Beneath the top shelf of a hospital cart, electronics need a cover through which patient and nurse can talk. It hangs on two M4 studs; positions are from the midpoint between them. One stud is 59 mm left and 29 mm forward, the other 59 mm right and 29 mm back.

Facing forward are a 23 mm speaker, 34 mm to the right, and a 9.7 mm microphone, 13 mm to the right. Inside go an amplifier of 44 x 16 x 6 mm and a receiver of 24 x 38 x 9 mm. Stop-button contacts reach 17 mm below the shelf, 23 mm right and 25 mm back; an antenna foot reaches 7 mm, 35 mm left and 25 mm back. A 10 mm ribbon enters from the right, 27 mm forward, and a 3 mm lead leaves to the left, 4 mm back, both 8 mm below the shelf and with plugs already fitted. Room: 140 x 95 x 40 mm. Twelve a year.

Twelve a year don't repay a mould, so the case is printed in PA12. The shelf serves as its lid: the case is an open box, 106 x 90 mm, with 2.5 mm walls.

Its depth follows the contents. The right half is 30 mm deep for the speaker, amplifier and button contacts. The left half holds only the receiver and the antenna's foot, which stand one ahead of the other, so 16 mm is enough. A slope joins the two, and rounded edges make it easy to wipe.

Two ears, 3 mm thick, stand out left and right for the studs. In the front wall, nine 3 mm holes let the speaker out and one serves the microphone. The cables already have their plugs, so they get notches open at the rim: they are laid in before the case is lifted into place, and nothing has to be threaded through a hole.

The model, in CadQuery:

```python
"""Intercom case. An open box that hangs under the top shelf, with a speaker grille and a microphone port in front; it also covers the receiver and the stop button's contacts."""

import math
import cadquery as cq

CLEAR = {3: 3.4, 4: 4.5, 5: 5.5, 6: 6.6, 8: 9}
INTERCOM = (106, 90, 30)
INTERCOM_WALL = 2.5
INTERCOM_EAR = (59, 29)
INTERCOM_SHALLOW, INTERCOM_RAMP = 16, (-8, 8)  # its left half is flatter
SPEAKER_X = 34
MIKE_X = 13
PORT_DOWN, PORT_IN_Y, PORT_OUT_Y, CORES, CORE_PITCH = 8, -26.6, 4, 7, 1.4  # the ribbon and the 3 mm lead lie in open notches of the case's rim
EAR_T = 3
INTERCOM_EARS = [(s * INTERCOM_EAR[0], s * INTERCOM_EAR[1]) for s in (-1, 1)]


def intercom_body(inset):
    length, width, height = INTERCOM
    half, (low, high) = length / 2 - inset, INTERCOM_RAMP
    return (
        cq.Workplane("XZ")
        .polyline([
            (-half, 0),
            (-half, inset - INTERCOM_SHALLOW),
            (low + 0.4 * inset, inset - INTERCOM_SHALLOW),
            (high + 0.4 * inset, inset - height),
            (half, inset - height),
            (half, 0),
        ])
        .close()
        .extrude(width / 2 - inset, both=True)
        .edges("|Y and (not >Z)")
        .fillet(6 - inset)
    )


length, width, height = INTERCOM

ears = (
    cq.Workplane("XY")
    .pushPoints([(x - math.copysign(5, x), y) for x, y in INTERCOM_EARS])
    .slot2D(10 + 12, 12)
    .pushPoints(INTERCOM_EARS)
    .circle(CLEAR[4] / 2)
    .extrude(-EAR_T)
)

case = (
    intercom_body(0)
    .faces("|Y")
    .edges("not >Z")
    .fillet(2)
    .union(ears)
    .cut(intercom_body(INTERCOM_WALL))
)

grille = (
    cq.Workplane("XZ", origin=(0, -width / 2, -height / 2))
    .pushPoints([(SPEAKER_X, 0), (MIKE_X, 0)])
    .circle(1.5)
    .extrude(-INTERCOM_WALL)
)
ring = (
    cq.Workplane("XZ", origin=(SPEAKER_X, -width / 2, -height / 2))
    .polarArray(6.5, 0, 360, 8)
    .circle(1.5)
    .extrude(-INTERCOM_WALL)
)
case = case.cut(grille).cut(ring)

for side, y, wide in ((1, PORT_IN_Y, CORES * CORE_PITCH + 0.6), (-1, PORT_OUT_Y, 4)):
    port = (
        cq.Workplane("YZ", origin=(0, y, 0))
        .rect(wide, 2 * PORT_DOWN + 4)
        .extrude(side * length)
        .edges("|X")
        .fillet(1.5)
    )
    case = case.cut(port)

result = case
```
